At the top of each panel of a drone's inverted-V tail, a piece must close the last 22 mm and join the panel to a central fitting, passing on up to about 50 N; 100 a year, outdoors. Measured from the outer face and aft from its leading edge, the symmetrical section is 10% thick with a chord of 173 mm, growing to 177 where the 1 mm skins end 22 in, and a 12 mm spar tube swept 21° ends 20 in and 27 aft. The fitting's tongue, 40 wide and 6 thick, enters 19 mm deep at 74 aft and is held by an M3 bolt 10 in and 84 aft, a 3 mm hinge pin swept 16° is slid in from the outer face at 110 aft, and a thin lamp lead passes at 46 aft.

Four things enter a block about 17 mm thick from different angles: tube, tongue, hinge pin and lead. Two of them are swept, which would mean several set-ups on a mill. Printed in PA12 they cost nothing extra.

The outside continues the tail's section. Toward the panel a spigot reaches 10 mm inside the skins, and the spar tube ends in a 12.2 mm blind bore, so both skins and tube are glued to the same piece.

The tongue's pocket is 40.3 x 6.3 mm and 19.5 deep, so the bolt, not the pocket's floor, places the fitting. Bolt head and nut sit in 9 mm recesses that leave 2.35 mm of nylon on each side of the pocket. With 50 N on a 3 mm bolt the bearing stress is 50 / (3 x 4.7) = 3.5 MPa. The recesses also sink the bolt head almost flush. The hinge pin's bore, 3.1 mm, is open to the outer face, since the pin goes in last; the lead has a 5 mm way.

The model, in CadQuery:

```python
"""Tail tip. The top end of a tail panel, with a pocket for the apex fitting's tongue.

x runs up the panel from the boom's axis, with the outer face at x = 642; y runs forward, with that face's leading edge at y = -1018; z = 0 is the section's middle plane.
"""

from math import hypot, sqrt
import cadquery as cq

SKIN = 1
BOND = 0.1
TE_R = 1.5  # trailing edges are rounded
TAIL_FOIL = 0.10  # NACA 0010
TAIL_SPAN = 642
TAIL = ((0, -748, -1040), (TAIL_SPAN, -1018, -1191))
SPIGOT = 10  # lap of the printed ends inside the skins
TAIL_ROOT = 22
TAIL_TIP = 620
RUDDER = ((TAIL_ROOT + 1.4, -947, -1045.5, 9), (TAIL_TIP - 5, -1120, -1185, 5.1))
PIVOT_D = 3
TAIL_TUBE_D = 12
TAIL_TUBE_AT = 0.2
TONGUE, TONGUE_Y, APEX_BOLT = (19, 40, 6), -1092, (632, -1102)


def between(rows, x):
    """The row at x, on straight lines through the rows."""
    k = min(max(sum(r[0] <= x for r in rows) - 1, 0), len(rows) - 2)
    t = (x - rows[k][0]) / (rows[k + 1][0] - rows[k][0])
    return [a + (b - a) * t for a, b in zip(rows[k][1:], rows[k + 1][1:])]


def steps(a, b, n):
    return [a + (b - a) * k / n for k in range(n + 1)]


def foil_point(le, te, s, inset=0):
    """(y, height) on a NACA four-digit section, s from 0 at the nose to 1 at the tail, moved inward by inset."""
    def plain(s):
        u = s * s
        thick = 5 * TAIL_FOIL * (0.2969 * s - 0.126 * u - 0.3516 * u ** 2 + 0.2843 * u ** 3 - 0.1036 * u ** 4)
        return le - u * (le - te - TE_R), (le - te) * thick + TE_R * u
    (y0, z0), (y, z), (y1, z1) = plain(s - 1e-4), plain(s), plain(s + 1e-4)
    length = hypot(y1 - y0, z1 - z0)
    return y - inset * (z1 - z0) / length, z + inset * (y1 - y0) / length


def mirrored(points):
    return [(y, -z) for y, z in points]


def whole_section(x):
    """The tail's outline at x."""
    le, te = between(TAIL, x)
    params = steps(0, 1, 16)
    upper = [foil_point(le, te, s) for s in params]
    shoulder, r = te + TE_R, TE_R / sqrt(2)
    return (
        cq.Workplane("YZ", origin=(x, 0, 0))
        .spline(upper, parameters=params)
        .threePointArc((shoulder - r, r), (te, 0))
        .threePointArc((shoulder - r, -r), (shoulder, -TE_R))
        .spline(mirrored(upper[::-1]), parameters=params)
        .close()
        .val()
    )


def rib_outline(x, y0, y1):
    """The room inside the tail's skins from y0 to y1."""
    le, te = between(TAIL, x)
    rows = [foil_point(le, te, s, SKIN + BOND) for s in steps(1, 0, 150)]
    ys = [le - s * s for s in steps(sqrt(le - y0), sqrt(le - y1), 12)]
    upper = [(y, between(rows, y)[0]) for y in ys]
    params = steps(0, 1, 12)
    return (
        cq.Workplane("YZ", origin=(x, 0, 0))
        .spline(mirrored(upper), parameters=params)
        .lineTo(*upper[-1])
        .spline(upper[::-1], parameters=params)
        .close()
        .val()
    )


def tail_tube_y(x):
    le, te = between(TAIL, x)
    return le - TAIL_TUBE_AT * (le - te)


TAIL_TUBE_X = (TAIL_ROOT - 1, TAIL_TIP + 2)
TAIL_TUBE_RUN = cq.Vector(TAIL_TUBE_X[1] - TAIL_TUBE_X[0], tail_tube_y(TAIL_TUBE_X[1]) - tail_tube_y(TAIL_TUBE_X[0]), 0)
ON_TAIL_TUBE = cq.Plane((TAIL_TUBE_X[0], tail_tube_y(TAIL_TUBE_X[0]), 0), (0, 0, 1), TAIL_TUBE_RUN)

APEX_BOLT_SEAT = TONGUE[2] / 2 + 2.5
LAMP_LEAD_Y = -1064

# a length of the tail's section, with a spigot, and a hole for the spar tube
body = cq.Solid.makeLoft([whole_section(x) for x in (TAIL_TIP + BOND, TAIL_SPAN)], True)
spigot = cq.Solid.makeLoft(
    [rib_outline(x, between(RUDDER, x)[0] + 20, between(TAIL, x)[0] - 3) for x in (TAIL_TIP - SPIGOT, TAIL_TIP + 1)],
    True,
)
tube = (
    cq.Workplane(ON_TAIL_TUBE)
    .workplane(offset=-BOND)
    .circle(TAIL_TUBE_D / 2 + BOND)
    .extrude(TAIL_TUBE_RUN.Length + 2 * BOND)
)
tip = cq.Workplane(obj=body).union(cq.Workplane(obj=spigot)).cut(tube)

tongue = cq.Workplane("XY", origin=(TAIL_SPAN, TONGUE_Y, 0)).box(2 * TONGUE[0] + 1, TONGUE[1] + 0.3, TONGUE[2] + 0.3)
tip = tip.cut(tongue)

for side in (1, -1):
    seat = cq.Workplane("XY", origin=(*APEX_BOLT, side * APEX_BOLT_SEAT)).circle(4.5).extrude(side * 10)
    tip = tip.cut(seat)
bolt = cq.Workplane("XY", origin=(*APEX_BOLT, 0)).circle(1.7).extrude(APEX_BOLT_SEAT, both=True)
tip = tip.cut(bolt)

# the rudder's hinge line
hinge = cq.Plane(
    (TAIL_SPAN, between(RUDDER, TAIL_SPAN)[0], 0),
    (0, 0, 1),
    (RUDDER[1][0] - RUDDER[0][0], RUDDER[1][1] - RUDDER[0][1], 0),
)
pivot = cq.Workplane(hinge).circle(PIVOT_D / 2 + 0.05).extrude(45, both=True)
tip = tip.cut(pivot)

# lamp lead
lead = cq.Workplane("YZ", origin=(TAIL_SPAN, LAMP_LEAD_Y, 0)).circle(2.5).extrude(50, both=True)
result = tip.cut(lead)
```
